- Joins a servo motor to a gearbox's ring gear and carries the input bearing. Datum: the ring's rear face; z runs to the motor, angles counterclockwise seen from there.
- Ring: bore 88 H6 x 4, four M6 threads on a 103 circle at 33°, a 5 mm dowel 9 proud at radius 51.5, 255°. Planet pins and their circlips sweep a 71 circle up to z = -1.5.
- Motor at z = 47.5: pilot 95 x 3, 100 square flange, four M8 screws on a 115 circle at 45°.
- Bearing 30 x 55 x 13 from z = 4.5, sliding endways; a 54.5 wave spring ahead of it needs 1 mm; a DIN 472 ring behind.
- A 55 mm clamp collar spins from 25.5 to 40.5. Its screw, at z = 33 and 18 off the axis, is tightened from the side after the motor is in.
- 24.7 N m; IP54; 130 mm square at most.

The M8 threads reach out to 123 mm, so a round body with 4 mm of wall would be 131 across. I mill a 115 square from 6061-T6 bar, with corners on a 145 circle, which puts the metal where the threads are.

Spigot and bearing seat are turned in one chucking, since they centre the input on the ring. The work is done from the spigot's side, with a back-boring bar that reaches the seat through the 46 bore in front of it. The seat is 55.02, so the outer ring slides; a 3.5 mm wall in front backs the spring. Behind it, a 64 room clears the collar by 4.5.

The spigot is only 3.5 long, too short for a seal groove, so the O-ring lies in the face, from 89 to 93. The M6 heads sit in counterbores 17.5 deep. These break into the pilot recess, but at 33° the motor's flange covers them with 1.3 to spare, and sealant closes them. A 10 mm side hole takes the key, with a shallow 16 recess for its plug.

CAD program (build123d, mm):

```python
"""Motor adapter. Origin: the middle of the face that meets the ring gear."""

from math import radians, tan
from build123d import *

BODY_D = 115
EDGE = 0.2  # edge break on the outside of the housing
LEAD = 0.5  # lead-in chamfer
SMALL_LEAD = 0.3
PITCH = {6: 1.0, 8: 1.25, 10: 1.5}  # ISO metric coarse
TAP_DRILL = {6: 5, 8: 6.8, 10: 8.5}
CLEARANCE = {6: 6.6, 8: 8.4}  # ISO 273: medium for M6, fine for M8
POINT_ANGLE = 140
INPUT_BEARING = dict(bore=30, d=55, w=13, inner=38, outer=47, rim=50, sunk=0.3, ball=7, balls=11)  # 6006-2RS
INPUT_SEAT_D = INPUT_BEARING["d"] + 0.02  # G6, so that the outer ring slides
ADAPTER_CLIP = dict(t=2.0, groove=58, w=2.15, band=5.0, lug=6.8, hole=2.5)  # DIN 472, 55
FLANGE_L = 31
BOLTS = 4
MOUNT_ANGLE = 45
SPIGOT_D, SPIGOT_OVER = 88, 0.02
ADAPTER_SPIGOT_L = 3.5
FACE_ORING_BORE = 89
ORING_GROOVE_DEPTH = 1.2
ORING_GROOVE_W = 2
REAR_DOWEL_ANGLE = 255
DOWEL_SLIP_D, DOWEL_SLIP_DEPTH = 5.1, 10
RING_L = 43
REAR_M = 6
REAR_BOLT_R = 51.5
REAR_ANGLE = 33  # the counterbores open into the motor's pilot, so they lie wholly under its flange of 100, which is set on sealant
HUB_SHOULDER_L = 2.5
NECK_L = 5.5
COLLAR_W = 15
CLAMP_OFFSET = 18
M6_BORE_D = 11
ADAPTER_L, ADAPTER_CORNER_D = 47.5, 145
PIN_ROOM_D, WALL_T, WALL_BORE = 76, 3.5, 46
COLLAR_ROOM_D, COLLAR_ROOM_FROM = 64, 23.5
REAR_SEAT = 30  # from the front face to the screw heads
MOTOR_PILOT_D, MOTOR_PILOT_DEPTH = 95.05, 4  # IEC 60072 flange 115: F7 for a pilot of 95, four M8 on a 115 circle
MOTOR_BOLT_R, MOTOR_M, MOTOR_TAP_DEPTH = 57.5, 8, 16
ACCESS_D, ACCESS_BORE_D, ACCESS_BORE_DEPTH = 10, 16, 1.5  # a blade gets under the plug's rim
SPRING_ROOM = 1  # it gives as the motor shaft warms, and is flat before the hub can reach the planets
ADAPTER_AT = FLANGE_L + RING_L
SPRING_AT = ADAPTER_AT + WALL_T
INPUT_BEARING_AT = SPRING_AT + SPRING_ROOM
ADAPTER_CLIP_AT = INPUT_BEARING_AT + INPUT_BEARING["w"]
COLLAR_AT = ADAPTER_CLIP_AT + HUB_SHOULDER_L + NECK_L
CLAMP_AT = COLLAR_AT + COLLAR_W / 2
BASE = (Align.CENTER, Align.CENTER, Align.MIN)


def barrel(d, z0, z1, mode=Mode.ADD):
    """A cylinder on the axis, from z0 to z1."""
    with Locations((0, 0, z0)):
        Cylinder(d / 2, z1 - z0, align=BASE, mode=mode)


def groove(d0, d1, z0, z1):
    """A square groove round the axis."""
    with BuildSketch(Plane.XZ) as section:
        with Locations((d0 / 2, z0)):
            Rectangle((d1 - d0) / 2, z1 - z0, align=Align.MIN)
    revolve(section.sketch, Axis.Z, mode=Mode.SUBTRACT)


def rims(piece, *places):
    """The round edges about the axis at these (diameter, z)."""
    return [e for e in piece.edges().filter_by(GeomType.CIRCLE) for d, z in places
            if abs(2 * e.radius - d) < 1e-3 and (e.arc_center - Vector(0, 0, z)).length < 1e-3]


def drill_depth(m, depth):
    """How deep the full diameter of the tap drill goes under a thread."""
    return round(depth + 3 * PITCH[m])


def drill_point(d):
    return d / 2 / tan(radians(POINT_ANGLE / 2))


def blind_hole(d, depth, mouth=0.0, core=None, core_depth=None):
    """The tool body of a chamfered blind hole that runs down from z = 0, with a narrower drilled end if it is tapped or reamed."""
    core, core_depth = core or d, core_depth or depth
    outline = [(0, 0), (d / 2 + mouth, 0), (d / 2, -mouth), (d / 2, -depth), (core / 2, -depth),
               (core / 2, -core_depth), (0, -core_depth - drill_point(core))]
    with BuildPart(mode=Mode.PRIVATE) as hole:
        with BuildSketch(Plane.XZ):
            Polygon(*dict.fromkeys(outline), align=None)
        revolve(axis=Axis.Z)
    return hole.part


def tapped_hole(m, depth, mouth=0.0):
    return blind_hole(m, depth, mouth, TAP_DRILL[m], drill_depth(m, depth))


def front(z):
    """A face at z that looks toward the output; angles on it count the other way."""
    return Plane((0, 0, z), x_dir=(1, 0, 0), z_dir=(0, 0, -1))


def back(z):
    return Plane.XY.offset(z)


seat, spigot_d, tip = INPUT_SEAT_D, SPIGOT_D + SPIGOT_OVER, -ADAPTER_SPIGOT_L
recess = ADAPTER_L - MOTOR_PILOT_DEPTH
clip_back = ADAPTER_CLIP_AT - ADAPTER_AT + ADAPTER_CLIP["t"]
with BuildPart() as adapter:
    with BuildSketch():
        Rectangle(BODY_D, BODY_D)
        Circle(ADAPTER_CORNER_D / 2, mode=Mode.INTERSECT)
    extrude(amount=ADAPTER_L)
    chamfer(adapter.edges().filter_by(Plane.XY), EDGE)
    barrel(spigot_d, tip, 0)
    barrel(PIN_ROOM_D, tip, 0, Mode.SUBTRACT)
    barrel(WALL_BORE, 0, WALL_T, Mode.SUBTRACT)
    barrel(seat, WALL_T, COLLAR_ROOM_FROM, Mode.SUBTRACT)
    barrel(COLLAR_ROOM_D, COLLAR_ROOM_FROM, recess, Mode.SUBTRACT)
    barrel(MOTOR_PILOT_D, recess, ADAPTER_L, Mode.SUBTRACT)
    chamfer(rims(adapter, (PIN_ROOM_D, tip), (WALL_BORE, 0), (seat, COLLAR_ROOM_FROM),
                 (COLLAR_ROOM_D, recess), (MOTOR_PILOT_D, ADAPTER_L)), LEAD)
    chamfer(rims(adapter, (spigot_d, tip)), SMALL_LEAD)
    groove(FACE_ORING_BORE, FACE_ORING_BORE + 2 * ORING_GROOVE_W, 0, ORING_GROOVE_DEPTH)
    groove(seat, ADAPTER_CLIP["groove"], clip_back - ADAPTER_CLIP["w"], clip_back)
    with Locations(back(ADAPTER_L)):
        with PolarLocations(REAR_BOLT_R, BOLTS, REAR_ANGLE):
            CounterBoreHole(CLEARANCE[REAR_M] / 2, M6_BORE_D / 2, ADAPTER_L - REAR_SEAT, ADAPTER_L)
        with PolarLocations(MOTOR_BOLT_R, BOLTS, MOUNT_ANGLE):
            add(tapped_hole(MOTOR_M, MOTOR_TAP_DEPTH, SMALL_LEAD), mode=Mode.SUBTRACT)
    with Locations(front(0)), PolarLocations(REAR_BOLT_R, 1, -REAR_DOWEL_ANGLE):
        add(blind_hole(DOWEL_SLIP_D, DOWEL_SLIP_DEPTH, SMALL_LEAD), mode=Mode.SUBTRACT)
    with Locations(Plane((-BODY_D / 2, CLAMP_OFFSET, CLAMP_AT - ADAPTER_AT), z_dir=(-1, 0, 0))):
        CounterBoreHole(ACCESS_D / 2, ACCESS_BORE_D / 2, ACCESS_BORE_DEPTH, BODY_D / 2)

result = adapter.part
```
